Two cable receptacles on a motor each need a seal between their flange and the housing under it. One design should serve both places. Sizes are from the receptacle's axis.

- Receptacle: flange 38.1 mm square; a round back, 28.6 mm across, passes through the seal.
- Four M3 screws on a 29.4 mm square clamp it.
- Housings: flat painted faces, 41 mm square with a 30 mm opening, and 40 mm square with a 31 mm opening.
- Coolant and oil mist outside, up to 85 °C.
- 800 a year.

NBR stands oil and coolant and is good for 85 °C. The shape is flat, so a steel-rule die cuts it from 1 mm sheet. Squeezed by 0.15 mm, that takes up paint and small unevenness without bulging much under four M3 screws.

The bore is 32 mm, larger than both openings, so no rubber edge hangs into either. It leaves a 3 mm band under the flange at its narrowest. The outside is 41 mm square with 3 mm corners: it fits the larger housing and overhangs the smaller one slightly, which is the price of having one gasket for both. The four holes are 3.4 mm, so the screws pass without dragging the rubber.

CAD program (CadQuery, mm):

```python
"""Gasket."""

import cadquery as cq

CLEAR = {3: 3.4, 4: 4.5, 5: 5.5, 8: 9, 12: 13.5}
BOX_W = 41
BOX_R = 3
GASKET = 1
GASKET_BORE = 32
SHELL_HOLES = 29.4


def flange_plate(side, corner, bore, thickness, hole=CLEAR[3]):
    return (
        cq.Workplane("XY")
        .box(side, side, thickness, centered=(True, True, False))
        .edges("|Z")
        .fillet(corner)
        .faces(">Z")
        .workplane(origin=(0, 0, 0))
        .hole(bore)
        .rarray(SHELL_HOLES, SHELL_HOLES, 2, 2)
        .hole(hole)
    )


result = flange_plate(BOX_W, BOX_R, GASKET_BORE, GASKET)
```
